This piece closes and clamps the lower end of the filter tube in a compressed air filter, and shelters the collected water from the swirling air above. With the tube's lower end as zero, the tube is 30 mm outside and 24 mm inside; an M5 post comes down its middle to −5 mm, threaded from there up to +9 mm; the bowl round it has a 47 mm bore, down which separated water must run, and the water may stand as high as −20 mm. Operators undo it from below with bare fingers, tightening gives up to 500 N, air outside the tube is up to 1 bar above that inside, and 30,000 a year are wanted for wet, slightly oily air at 5 to 50 °C.

One acetal moulding serves as nut, plug and shelter. Its M5 thread is formed on a core pin that unscrews. The hub rises 5 mm into the tube and engages the post over 10 mm, which puts about 6 MPa of shear in the plastic thread at 500 N. The hub is closed underneath; an open one would let dirty air creep along the thread to the clean side.

A ring 2.5 mm high and 23.7 mm across centres the tube. Below it the body widens in a cone to 42.5 mm. This leaves a gap of about 2.3 mm to the bowl, where water runs down while most of the swirl stays above. The rim ends at −12 mm, clear of the highest water by 8 mm.

Two wings, 1.4 mm thick and 6 mm high, cross the hollow underside as a finger grip. The hollow also keeps the walls near 2 mm.

The model, in FreeCAD:

```python
"""Baffle. The nut of the filter stack; its cone keeps the swirl out of the sump.

Heights run up from the rim's lower edge; the filter tube's lower end is at BAFFLE_H, 12 mm.
"""

from math import radians, sin, tan

import FreeCAD as App
import Part
from FreeCAD import Vector

PLAY = 0.3  # between moulded pieces
DRAFT = 0.6
ELEMENT_BORE = 24
STACK_WALL, CENTRING_H, CENTRING_WALL = 2, 2.5, 1.3
BAFFLE_D, BAFFLE_TOP_D, BAFFLE_H, BAFFLE_CONE_H = 42.5, 33, 12, 3.5
HUB_D, HUB_RISE, HUB_THREAD = 10, 5, 12
WING_T, WING_H = 1.4, 6  # a finger grip under the baffle
POST_D = 5
POST_PITCH = 0.8


def lean(length, angle=DRAFT):
    return length * tan(radians(angle))


def half_section(*corners):
    """An outline to revolve about Z; a corner is (r, z) or (r, z, fillet radius)."""
    points = [Vector(corner[0], 0, corner[1]) for corner in corners]
    edges = []
    start = last = points[0]  # the first corner is always sharp
    for i, corner in enumerate(corners[1:], 1):
        point = points[i]
        if len(corner) == 3:
            radius = corner[2]
            back = (points[i - 1] - point).normalize()
            ahead = (points[(i + 1) % len(points)] - point).normalize()
            half_angle = back.getAngle(ahead) / 2
            reach = radius / tan(half_angle)
            arc_start, arc_end = point + back * reach, point + ahead * reach
            arc_middle = point + (back + ahead).normalize() * (radius / sin(half_angle) - radius)
            edges.append(Part.LineSegment(last, arc_start).toShape())
            edges.append(Part.Arc(arc_start, arc_middle, arc_end).toShape())
            last = arc_end
        else:
            edges.append(Part.LineSegment(last, point).toShape())
            last = point
    edges.append(Part.LineSegment(last, start).toShape())
    return Part.Face(Part.Wire(edges))


def centring_ring(z, way):
    """Section of the ring that stands up (1) or down (-1) from height z into the element's bore."""
    outer, end = (ELEMENT_BORE - PLAY) / 2, z + way * CENTRING_H
    inner, slope = outer - CENTRING_WALL, lean(CENTRING_H, 3)
    return half_section((inner, z), (outer, z), (outer - slope, end), (inner + slope, end))


def wing_outline(z, inset):
    """Outline of the wing on +X at height z, drawn in by inset on all sides."""
    x1, x2 = hub_r - STACK_WALL / 2 + inset, top_r - STACK_WALL / 2 - inset
    y = WING_T / 2 - inset
    return Part.makePolygon([Vector(x1, -y, z), Vector(x2, -y, z), Vector(x2, y, z), Vector(x1, y, z), Vector(x1, -y, z)])


rim_r, top_r, hub_r = BAFFLE_D / 2, BAFFLE_TOP_D / 2, HUB_D / 2
under, hub_top, slope = BAFFLE_H - STACK_WALL, BAFFLE_H + HUB_RISE, lean(BAFFLE_H)
hole_end = hub_top - HUB_THREAD
origin, axis = Vector(0, 0, 0), Vector(0, 0, 1)

body = half_section(
    (0, hole_end - STACK_WALL), (hub_r - slope, hole_end - STACK_WALL, 2), (hub_r, under, 0.6),
    (top_r - STACK_WALL, under, 0.6), (top_r - STACK_WALL + slope, BAFFLE_CONE_H - 1.2, 3), (rim_r - STACK_WALL, 0),
    (rim_r, 0), (rim_r, 1.2), (top_r + slope, BAFFLE_CONE_H, 1), (top_r, BAFFLE_H, 1), (hub_r + slope, BAFFLE_H, 0.6),
    (hub_r, hub_top), (POST_D / 2 + POST_PITCH, hub_top), (POST_D / 2, hub_top - POST_PITCH), (POST_D / 2, hole_end), (0, hole_end),
).revolve(origin, axis, 360)
ring = centring_ring(BAFFLE_H, 1).revolve(origin, axis, 360)
wing = Part.makeLoft([wing_outline(under, 0), wing_outline(under - WING_H, lean(WING_H))], True, True)
baffle = body.fuse(ring).removeSplitter()
baffle = baffle.multiFuse([wing, wing.rotated(origin, axis, 180)]).removeSplitter()

result = baffle
Part.show(result)
```
